A garden swing's bench hangs on each side from a spring hook by two arms; this is the rear one. Its top hangs on the hook's 6.5 mm round wire, beside the front arm, inside a hook 23 mm across. Its foot is fixed by an M8 bolt to a flat on the armrest, with the bolt's centre 797.6 mm from the centre of the upper hole. The arm pulls with up to 600 N and rocks with the bench. People also grab it halfway and lean on it sideways with 200 N as they get up. It is used in rain and sun. The yearly number is 60,000.

The sideways grab sets the section, not the pull. At mid-length 200 N gives 40 N m; a 19 x 1.2 mm tube has 281 mm³ and sees 142 MPa. A flat strip would carry the pull but bend under the hand. The steel is S355.

Both ends are pressed flat to 2.4 mm, so the top passes into the hook beside the other arm and the foot lies flat on the armrest. The flats end 36 mm past the holes, where the grab bends them with only 3.6 N m.

Both holes are 9 mm: clearance for the M8 bolt, and room for the hook's wire to pass and rock. They are 14 mm from the tips, which leaves 9.5 mm of metal over the wire. Under 600 N the net section sees 12 MPa. A 4 mm vent is drilled 100 mm from the foot's tip, and the arm is powder coated.

The model, in FreeCAD:

```python
"""Rear arm, upside down: the origin is the centre of the upper hole, and Z runs down the arm to the foot."""

from math import atan2, cos, hypot, pi, radians, sin, sqrt

import FreeCAD as App
import Part
from FreeCAD import Vector

TOP = (32, 2)
SLIM = (19, 1.2)
REST = (22, 1.5)
SEAT = (25, 3)
M8_HOLE = 9
FLAT, FLAT_END = 50, 14  # a pressed end's length; its hole from the tip
VENT, VENT_AT = 4, 100  # the closed tube's vent hole: its diameter; its middle from the foot's tip
BAR_Z = 1500
EYE_ROOM = 14
FRAME_X = 645
BACK_AT = (176, 360)
BACK_LEAN = 20
REST_ON_BACK = 260
SPACER_L = 35
WIRE, COIL_R, COIL_PITCH, COILS = 6.5, 16.5, 7, 8  # 60 N/mm
NECK_R = 13
CURL = 135
FRAME_OUT = FRAME_X + SEAT[0] / 2
REST_X = FRAME_OUT + SPACER_L + REST[1]
REST_REAR = (
    BACK_AT[0] + REST_ON_BACK * sin(radians(BACK_LEAN)),
    BACK_AT[1] + REST_ON_BACK * cos(radians(BACK_LEAN)),
)  # y, z
REAR_ARM_X, FRONT_ARM_X = REST_X + REST[1] + SLIM[1], REST_X + REST[0] / 2 + SLIM[1]
HOOK_X, SWING_Z = (REAR_ARM_X + FRONT_ARM_X) / 2, BAR_Z - TOP[0] / 2 - EYE_ROOM + WIRE / 2
HOOK_R, HOOK_Z = NECK_R * sqrt(2) + NECK_R - COIL_R, (COILS / 2 + CURL / 360) * COIL_PITCH + NECK_R  # from the middle of the spring
SPRING_Z = SWING_Z - HOOK_R - HOOK_Z
APEX_Z = SPRING_Z - HOOK_Z - sqrt((HOOK_R - WIRE / 2) ** 2 - (FRONT_ARM_X + SLIM[1] - HOOK_X) ** 2) - M8_HOLE / 2
REAR_ARM_L = hypot(REST_REAR[0], APEX_Z - REST_REAR[1])


def flat_edges(x, y, z, bulge=0):
    """A narrow outline with corners at (+-x, +-y), its short sides round if bulge is given."""
    points = [Vector(*p, z) for p in ((x, 0), (x, y), (-x, y), (-x, -y), (x, -y), (x, 0))]
    edges = [Part.LineSegment(a, b).toShape() for a, b in zip(points, points[1:])]
    if bulge:
        edges[1] = Part.Arc(points[1], Vector(0, y + bulge, z), points[2]).toShape()
        edges[3] = Part.Arc(points[3], Vector(0, -y - bulge, z), points[4]).toShape()
    return edges


def round_edges(r, corner, z):
    """A circle divided in the directions of the flat outline's corners."""
    angles = [0, corner, pi - corner, pi + corner, 2 * pi - corner, 2 * pi]

    def at(angle):
        return Vector(r * cos(angle), r * sin(angle), z)

    return [Part.Arc(at(a), at((a + b) / 2), at(b)).toShape() for a, b in zip(angles, angles[1:])]


def transition(d, wall, wide, z, run):
    """The hollow length between the flat end and the round tube."""
    y = wide / 2 - wall
    slit = 0.1 / 2
    flat_out = flat_edges(wall, y, z, bulge=wall)
    flat_in = flat_edges(slit, y, z)
    round_out = round_edges(d / 2, atan2(y, wall), z + run)
    round_in = round_edges(d / 2 - wall, atan2(y, slit), z + run)

    faces = [Part.makeRuledSurface(a, b) for a, b in zip(flat_out + flat_in, round_out + round_in)]
    for outer, inner in ((flat_out, flat_in), (round_out, round_in)):
        faces += Part.Face(Part.Wire(outer)).cut(Part.Face(Part.Wire(inner))).Faces
    skin = Part.makeCompound(faces)
    skin.sewShape()
    return Part.Solid(skin.Shells[0])


def pressed_tube(length, size, hole):
    """A tube along Z with both ends pressed flat."""
    d, wall = size
    wide, run = pi * (d - wall) / 2 + wall, 1.2 * d
    flat_z = FLAT - FLAT_END
    round_z = flat_z + run

    outline = Part.Wire(flat_edges(wall, wide / 2 - wall, -FLAT_END, bulge=wall))
    flat = Part.Face(outline).extrude(Vector(0, 0, FLAT)).removeSplitter()
    end = flat.fuse(transition(d, wall, wide, flat_z, run))
    other_end = end.rotated(Vector(0, 0, length / 2), Vector(1, 0, 0), 180)

    bolt_holes = [
        Part.makeCylinder(hole / 2, 2 * (wall + 1), Vector(-wall - 1, 0, z), Vector(1, 0, 0))
        for z in (0, length)
    ]
    vent = Part.makeCylinder(VENT / 2, d, Vector(0, 0, length + FLAT_END - VENT_AT), Vector(0, -1, 0))

    base = Vector(0, 0, round_z)
    tube = Part.makeCylinder(d / 2, length - 2 * round_z, base)
    tube = tube.cut(Part.makeCylinder(d / 2 - wall, length - 2 * round_z, base))
    tube = tube.fuse(end).fuse(other_end)
    for tool in bolt_holes + [vent]:
        tube = tube.cut(tool)
    return tube


length = REAR_ARM_L
hole = M8_HOLE

result = pressed_tube(length, SLIM, hole)
Part.show(result)
```
